Inside the loop of a rubber track, this short member carries the front mounting of the outer side guard. From the track's middle line, and from the top of the steel channel that holds the rollers, the neighbours are: a slide housing whose side is 33.5 mm out; the channel itself, which reaches 68 mm out; and the guard's 6 mm mounting pad, whose inner face is 119 mm out. The pad has four M6 threads on 26 x 22 mm, and its screws poke 1 mm through. A lengthwise rail rests on top, 40 mm up and 96 mm out. If a kerb catches the guard, 1,400 N pushes upward 93 mm from the housing. Mud and water reach everything here. 400 a year.

I use 40 x 40 x 3 mm square tube in S235, sawn to 85.5 mm so that it fills the gap between housing and pad. The 40 mm height puts the rail where it has to be, directly on the tube.

The pad's screws decide the inside. Their tips cover 32 x 28 mm, and the tube is 34 mm square inside, so they pass without touching the wall.

For strength I ignore the channel's support and take the full lever: 1,400 N x 93 mm = 130 N m on 4,800 mm³, or 27 MPa. In fact the tube also lies on the channel for nearly 30 mm, where it is welded, along with the housing. Plain square ends are all the shaping it needs.

The model, in build123d:

```python
"""Guard stub. From the slide housing to the side guard.

The origin is the middle of the end at the housing, 33.5 mm out from the track's middle line and 20 mm above the channel's top; x points outward, z up.
"""

from build123d import *

TRACK_X = 413
STUB = 40
STUB_WALL = 3
TONGUE_W = 60
SLIDE_T = 3
SLIDE_PLAY = 1
SLIDE_W = TONGUE_W + SLIDE_PLAY + 2 * SLIDE_T
GUARD_X = 538
GUARD_PAD_T = 6
STUB_X1 = GUARD_X - GUARD_PAD_T
GUARD_STUB_L = STUB_X1 - TRACK_X - SLIDE_W / 2


def tube(w, h, wall):
    with BuildSketch() as section:
        RectangleRounded(w, h, 1.5 * wall)
        RectangleRounded(w - 2 * wall, h - 2 * wall, 0.5 * wall, mode=Mode.SUBTRACT)
    return section.sketch


length = GUARD_STUB_L

with BuildPart() as part:
    extrude(Plane.YZ * tube(STUB, STUB, STUB_WALL), amount=length)

result = part.part
```
